Hot air from a sprayer's engine radiator must leave by the right flank, the deck and slots in the roof, and must not return to the engine bay or warm the spray tank behind.

Measure outward from the machine's middle plane, forward from the radiator's middle, and up from the deck.
- Radiator core: inner face 570 out, 500 wide, 625 high. Its foot, 552 wide and 8 high, reaches inward to 540. A round fan shroud, 420 across and centred 365 up, stands on the inner side.
- Body posts: the rear one ends at -300, the front one spans 315 to 375. Their inner faces are 764 out at the deck, 818 at a height of 325, and 723 at 893.
- Roof bars join the posts with undersides at 893; the roof sheet is at 923.
- A 5 mm sensor cable passes at 261 forward, 700 up.
- A cross rail joins the rear posts, 272 to 302 up, with its front face at -300.
- The flank panels' lock cams, 3 thick, turn 0.6 inboard of the posts' inner faces. The rear ones reach back past -300, the front ones forward to 343. A lagged silencer begins at 356.
- An aerial's bolt head, 28 across and 10 high, hangs under the roof sheet at 560 out and 260 forward.
- One per machine, 60 a year.

I need a wall level with the radiator's inner face and a screen at each end of it, out to the flank. One sheet of 1.5 mm S235, laser-cut and folded twice, makes all three without joints for air to leak through, and can be welded to the deck and frame.

The wall stands 567 out, just inboard of the core. Its window is 480 wide and 615 high, so the core overlaps it by 10 mm at both sides and the top, while the 420 mm shroud passes freely. At the deck the window widens to 560 over a height of 12 mm, to clear the foot.

The end flanges follow the flank's two slopes. The front one stops 1 mm short of the post's inner face line, the rear one 7 mm. Between the roof bars a tongue rises to 2 mm below the roof, which closes the gap beside the outlet slots. A 12 mm hole takes a grommet for the sensor cable.

A tongue that ended at 230, short of the aerial's bolt head, would leave 85 x 30 (26 cm²) open before the front bar. So it runs on to 310 forward, with a notch 40 wide and 15 deep in its top edge, which clears the head by 6 at the sides and 7 below.

The sheet alone would still let hot air back into the engine bay. It leaves open the 3 mm between wall and core (1,710 long, 51 cm²), the 7 mm left for the cams beside the rear post (876 long, 61 cm²), the 16.5 mm behind the tongue and the 5 mm before it (30 high, 6 cm²), the 2 mm over the tongue (554 long, 11 cm²), the notch round the bolt head (4 cm²), the 1 mm beside the front post (906 long, 9 cm²) and the 4 mm round the ends of the radiator's foot (3 cm²), about 145 cm² in all. Seals close these gaps, and go on after painting. A strip of EPDM foam 10 wide and 5 thick goes on the wall round the window's sides and top, where the core squeezes it to 3, and a brush strip on the rear flange, with bristles reaching 20 past its edge, over the post's rounded corner, so that the cams can still turn. A second foam strip, 35 wide and 5 thick, goes on the tongue's outer face from bar to bar, standing 4 above its edge so that the roof squeezes it, and is cut out round the bolt head. Sealant closes the 1 mm at the front post, put on from the silencer's side, clear of the cams, and the rear flange's top edge, where the roof bar's corner is round. Once the radiator stands, foam is pressed in round the ends of its foot. A little air still seeps through the bristles.

The part in CadQuery (millimetres):

```python
"""Air baffle. Boxes the radiator's hot air in, away from the tank, so that it leaves by the right flank, the deck and the roof and doesn't come round again.
The origin is on the wall's outer face, 567 out from the machine's middle plane, at the radiator's middle and on the deck; x is outward, y forward, z up.
The constants count y from the machine's rear wall and z from the ground."""

import math
import cadquery as cq

GROMMET = (12, 8, 16)
FLOOR_Z = 570
DECK_T = 5
DECK = FLOOR_Z + DECK_T
SKIN = 1.5
CREASE_X, CREASE_Z, ROOF_Z, LEAN = 850, 900, 1500, 1 / 6  # the flanks lean in by LEAN above and below the crease
SLANT = math.hypot(1, LEAN)
HOOP = (30, 60, 3)
HOOP_YS = (SKIN + 30, 1010, 2070, 2745)
HOOP_TOP = ROOF_Z - SKIN
POCKET = (146, 104)
FRONT_POCKET = (HOOP_YS[3] - (HOOP[1] + POCKET[1]) / 2 - SKIN, 1290)
RADIATOR_AT = (590, 2400)
RADIATOR_H = 625
BAFFLE_X = 567
BAFFLE_Y = 2748
BAFFLE_WAY = (FRONT_POCKET[0], 1275)
DOME_ATS = ((363, 1130), (560, 2660))  # aerials on the roof (x, y); the front one's bolt head hangs in the tongue's way


def skin_x(z, inset=0):
    """Half the body's width at a height, inset square to the skin."""
    return CREASE_X - abs(z - CREASE_Z) * LEAN - inset * SLANT


def flange(y, gap, t):
    """A flange from the wall out to the flank, with its inside at y."""
    outline = [(BAFFLE_X - SKIN, DECK), *((skin_x(z, SKIN + HOOP[0] + gap), z) for z in (DECK, CREASE_Z, top)), (BAFFLE_X - SKIN, top)]
    return cq.Workplane("XZ", origin=(0, y, 0)).polyline(outline).close().extrude(t)


rear, front, top, head = HOOP_YS[2] + HOOP[1] / 2 + SKIN, BAFFLE_Y, HOOP_TOP - HOOP[0], RADIATOR_H - 10
window = [(RADIATOR_AT[1] + v, DECK + z) for v, z in ((-280, 0), (-280, 12), (-240, 12), (-240, head), (240, head), (240, 12), (280, 12), (280, 0))]
tip, aerial = HOOP_TOP - 2, DOME_ATS[1][1]
notch = [(aerial + 20, tip), (aerial + 20, tip - 15), (aerial - 20, tip - 15), (aerial - 20, tip)]  # for the aerial's bolt head
tongue = [(HOOP_YS[3] - 35, top), (HOOP_YS[3] - 35, tip), *notch, (rear + 15, tip), (rear + 15, top)]
wall = [(rear, DECK), *window, (front, DECK), (front, top), *tongue, (rear, top)]
inner_bends = [cq.selectors.NearestToPointSelector((BAFFLE_X, y, (DECK + top) / 2)) for y in (front, rear)]

# Foam, a brush strip and sealant, put on after painting, close the gaps that the sheet leaves
baffle = (
    cq.Workplane("YZ", origin=(BAFFLE_X, 0, 0))
    .polyline(wall).close().extrude(-SKIN)
    .pushPoints([BAFFLE_WAY]).hole(GROMMET[0])
    .union(flange(front, 1, -SKIN))
    .union(flange(rear, 7, SKIN))
    .edges(inner_bends[0] + inner_bends[1]).fillet(SKIN)
    .edges("|Z and (<Y or >Y)").fillet(2 * SKIN)
    .translate((-BAFFLE_X, -RADIATOR_AT[1], -DECK))
)

result = baffle
```
